A heat sink in our thermal cycler is cooled by a fan lying flat beneath it. This part must turn the fan's air through the fins and out at the back. In mm: x from the centre plane, y rearward, z above the bench.

- Chassis: walls with inner faces at x ±76, roof at z 151. M3 screws come through the walls at y -10/94, z 82. The wall at x -76 has a 16 x 20 opening at y 135, z 110 for the lid's plug. Lips at the rear, z 33 to 57, carry nuts that reach forward to y 153.5.
- Sink: y -24 to 116, fins running front to back, tips at z 98.5. There are no fins at x ±17.5 and ±52.5, which leaves gaps 10 mm wide.
- Fan: 120 square, 25 thick, centred at y 46, blowing up. Four M4 x 35 screws from below, 105 apart, through a 1.6 mm guard; 215 g with the guard.
- Rear: a 3 mm sponge on the rear panel, free face at y 154, to be squeezed by 1 mm.
- Two housing screws at (±58, 130), heads 6.6 across, are driven from below after this part is in.
- A 24 V cable is tied to the front at x -17.5, z 106.

We build 1,500 a year.

The chassis already closes the sides and the top, so only a floor and a front wall are missing. One strip of 2 mm galvanised sheet, laser cut and folded, gives both.

The front wall stands 1 mm ahead of the sink, so little air can slip past the fins. It ends 0.5 mm under the chassis roof. The floor's upper face is at z 93, 5.5 mm below the fins, which clears the 2 mm high clinch nuts of the fan screws. The screws themselves end at z 99.4, 0.9 mm above the fin tips, but in the gaps at x ±52.5. A 116 mm hole opens nearly the whole fan. At the back the floor ends at y 155, 1 mm into the sponge, so hot air does not return to the intake there. A little still does, through the two open holes for the housing screws, 127 mm² in all, and round the lid's plug.

Flanges 17 mm deep are folded down at the sides, out of the air stream, and carry M3 clinch nuts. The rest is 0.4 mm short of each wall. Over the flanges the part measures 151.5 ±0.3 mm, since the full 152 mm between the walls would leave no play to slide it in; the screws draw up the gap. It goes up 2.5 mm ahead of its place, past the nuts on the rear lips, and is then pushed back. Two 9 mm holes let housing screws and driver through, and a pair of slots takes the cable tie, which passes behind the wall in the gap between the fins at x -17.5.

The model, in FreeCAD:

```python
"""Duct. Floor and front wall of the air duct under the fins"""

import FreeCAD as App
import Part
from FreeCAD import Vector

BACK = 157
SHEET = 2
BAY_X = 76
DUCT_Z = 93
SHELL_SCREWS = [(s * 58, y) for y in (-36, 130) for s in (1, -1)]
DUCT_SCREWS = [(y, DUCT_Z - 11) for y in (-10, 94)]
DUCT_SIDES, DUCT_END = (-20, 104), BACK - 2
FAN = 120
FAN_PITCH = 105
FAN_SCREWS = [(i * FAN_PITCH / 2, j * FAN_PITCH / 2) for i in (-1, 1) for j in (-1, 1)]
CLINCH = {3: (4.2, 6.3, 1.5), 4: (5.4, 7.9, 2)}  # self-clinching nuts: hole, body, height
BLOCK_Y, BLOCK_TOP, BLOCK_H = 46, 170.5, 13
BLOCK_Z = BLOCK_TOP - BLOCK_H
PELTIER_H = 4
PELTIER_PITCH = 35
PAD_H = 2.5
PAD_Z = BLOCK_Z - PELTIER_H
SINK_TOP = PAD_Z - PAD_H
SINK = (146, 140)
DUCT_FRONT = BLOCK_Y - SINK[1] / 2 - 2
UP = Vector(0, 0, 1)
RIGHT = Vector(1, 0, 0)
DUCT_TIE = Vector(-PELTIER_PITCH / 2, DUCT_FRONT - SHEET / 2, 106)


def folded(points, along, t=SHEET):
    """Sheet along its middle line, bent square at an inside radius of one thickness."""
    normal = Vector(along).normalize()
    edges = []
    # out along one side of the sheet, back along the other
    for path in (points, points[::-1]):
        ways = [(b - a).normalize() for a, b in zip(path, path[1:])]
        left = [normal.cross(w) * (t / 2) for w in ways]
        here = path[0] + left[0]
        for corner, a, b, before, after in zip(path[1:], ways, ways[1:], left, left[1:]):
            bend = corner - a * (1.5 * t) + before
            centre = corner + (b - a) * (1.5 * t)
            middle = centre + (a - b).normalize() * (bend - centre).Length
            edges.append(Part.LineSegment(here, bend).toShape())
            here = corner + b * (1.5 * t) + after
            edges.append(Part.Arc(bend, middle, here).toShape())
        tip = path[-1] + left[-1]
        edges.append(Part.LineSegment(here, tip).toShape())
        edges.append(Part.LineSegment(tip, path[-1] - left[-1]).toShape())
    return Part.Face(Part.Wire(edges)).extrude(along)


def bore(places, d, way=UP, depth=8):
    """Drills through the sheet that lies at each place."""
    return [Part.makeCylinder(d / 2, depth, place - way * (depth / 2), way) for place in places]


def tie_slots(place):
    return [Part.makeBox(5, 6, 2.5, place + Vector(-2.5, -3, dz - 1.25)) for dz in (-2.75, 2.75)]


outer = BAY_X - 0.25  # outer faces of the flanges, with play to slide in between the walls
z, x, half, (start, end) = DUCT_Z - SHEET / 2, outer - SHEET / 2, BAY_X - 0.4, DUCT_SIDES

top = SINK_TOP - 0.5
duct = folded(
    [Vector(-half, DUCT_FRONT, top), Vector(-half, DUCT_FRONT, z), Vector(-half, DUCT_END, z)],
    Vector(2 * half, 0, 0),
)
corners = [e for e in duct.Edges if e.CenterOfMass.z > top - 0.1 and e.Length < SHEET + 0.1]
duct = duct.makeFillet(SHEET, corners)

duct = duct.cut([
    Part.makeBox(
        4 * SHEET, end - start + 2 * SHEET, 2 * SHEET,
        Vector(s * outer - 2 * SHEET, start - SHEET, z - SHEET),
    )
    for s in (1, -1)
])
sides = folded(
    [Vector(-x, start, DUCT_Z - 17), Vector(-x, start, z), Vector(x, start, z), Vector(x, start, DUCT_Z - 17)],
    Vector(0, end - start, 0),
)
duct = duct.fuse(sides).removeSplitter()

holes = bore([Vector(0, BLOCK_Y, z)], FAN - 4)
holes += tie_slots(DUCT_TIE)
holes += bore([Vector(i, j + BLOCK_Y, z) for i, j in FAN_SCREWS], CLINCH[4][0])
holes += bore([Vector(i, j, z) for i, j in SHELL_SCREWS[2:]], 9)
holes += bore([Vector(s * x, j, k) for j, k in DUCT_SCREWS for s in (1, -1)], CLINCH[3][0], RIGHT)

result = duct.cut(holes).removeSplitter()
Part.show(result)
```
